- Lower plate of a spring switch mechanism, hung 21 mm under a box's top wall. It steadies the handle shaft and spring bracket and carries a safety pawl.
- Datum: shaft axis, at the plate's upper face; x right, y back, in mm.
- Shaft end: 7.8 across.
- Pillars, tapped M5: (-13.9, -51), (-13.9, 51), (133, -24).
- Spring bracket: two 8 x 4 tenons at (148.1, ±17.3), turned ±60° from x.
- Pawl, sliding on the upper face: 6 mm stud shank at (35, -53), 4 mm pins at (65, -68) and (52.5, -48).
- Limits: door at y -77.5; crank fork sweeping to x -29; switch 8.4 below the datum.
- The spring forces shaft and bracket apart, with about 260 N here. If the handle is forced, the pawl takes 160 x 125/43.4 = 460 N; with the push of its stop pin, its stud carries 620 N.
- Indoors, dry; 2,000 a year.

Shaft and spring bracket are already held at the top wall. A second plate below holds their other ends, so the spring can't tilt them. All its interfaces lie in one plane, so it is a flat piece of 3 mm S355 steel, laser-cut, drilled, countersunk and zinc plated.

Between shaft and bracket it narrows to 22 mm, where 260/(22 x 3) gives only 4 MPa. It widens toward the door to carry the pawl, and its front edge stops 3.5 mm from the door. The pawl's stud bears on its hole with 620/(6 x 3) = 34 MPa. The left edge, at x -23, leaves 6 mm to the crank's fork.

The shaft hole is 8 mm, for 0.2 mm of play. The tenon slots are 8.4 x 4.4 mm, so both angled tenons enter together. The 4 mm holes grip the pawl's pins.

The three pillar holes are countersunk from below, which leaves the screw heads nearly flush in the 5.4 mm gap to the switch.

The model, in CadQuery:

```python
"""Frame plate. It lies under the pawl, all but the toe, which reaches past the front edge to the door."""

from math import cos, radians, sin
import cadquery as cq


def polar(r, angle, about=(0, 0)):
    return about[0] + r * cos(radians(angle)), about[1] + r * sin(radians(angle))


LEVER_T = 3
CRANK_T = 4
M5_CLEAR = 5.5
PIVOT_D = 8
SHANK_D = 6
PIN_D = 4
PLAY = 0.2
SINK_D = 10.8
ROTOR_Y = 79
SHAFT = (-52, ROTOR_Y)
SWING = 34
CRANK_W = 44
ANCHOR_AT = 145
WING_L = 24
WING_ANGLE = 60
TENON = 8
WING_ROOT = (-1.5 * CRANK_T / sin(radians(WING_ANGLE)), 0)
ANCHOR = (SHAFT[0] + ANCHOR_AT, SHAFT[1])
SLEEVE_D, SLEEVE_AT = 25, 40  # the buffers that stop crank and dog
PILLARS = [polar((CRANK_W + SLEEVE_D) / 2, s * (90 - SWING), polar(SLEEVE_AT, s * (180 - SWING), SHAFT)) for s in (-1, 1)] + [(ANCHOR[0] - 12, ANCHOR[1] - 24)]
RETURN_SPAN = 30
PAWL_AT = (35, -53)
PAWL_TURN = 20
PAWL_W = 9
PAWL_PIN = (0, -15)
PAWL_FINGER = (17, -25)
PAWL_STOP = polar((PAWL_W + PIN_D) / 2, PAWL_FINGER[1] + PAWL_TURN + 90, polar(PAWL_FINGER[0], PAWL_FINGER[1] + PAWL_TURN))
PAWL_FIXED = [(PAWL_PIN[0] + RETURN_SPAN, PAWL_PIN[1]), PAWL_STOP]  # spring anchor, stop

pillars = [(x - SHAFT[0], y - SHAFT[1]) for x, y in PILLARS]
x, y, end, front = pillars[1][0], pillars[1][1] + 9, ANCHOR_AT + 14, 5 - SHAFT[1]
plate = (
    cq.Workplane("XY")
    .polyline([(x - 9, -y), (x + 6, front), (74, front), (74, -11), (end - 50, -11), (end - 34, -34), (end, -34), (end, 29), (end - 24, 29), (end - 40, 11), (20, 11), (x + 9, y), (x - 9, y)])
    .close()
    .extrude(-LEVER_T)
    .edges("|Z")
    .fillet(6)
)
plate = plate.faces(">Z").workplane(origin=(0, 0, 0)).hole(PIVOT_D)

# The ends of the spring bracket's wings.
plate = (
    plate.faces(">Z")
    .workplane(origin=(ANCHOR_AT + WING_ROOT[0], WING_ROOT[1], 0))
    .polarArray(WING_L - TENON / 2, -WING_ANGLE, 2 * WING_ANGLE, 2)
    .rect(TENON + 2 * PLAY, CRANK_T + 2 * PLAY)
    .cutThruAll()
)

plate = (
    plate.faces(">Z")
    .workplane(origin=(PAWL_AT[0], PAWL_AT[1], 0))
    .hole(SHANK_D + 0.1)
    .pushPoints(PAWL_FIXED)
    .hole(PIN_D)
)

# sunk heads clear the switch; seen from below, y runs the other way
plate = (
    plate.faces("<Z")
    .workplane(origin=(0, 0, -LEVER_T))
    .pushPoints([(x, -y) for x, y in pillars])
    .cskHole(M5_CLEAR, SINK_D, 90)
)

result = plate
```
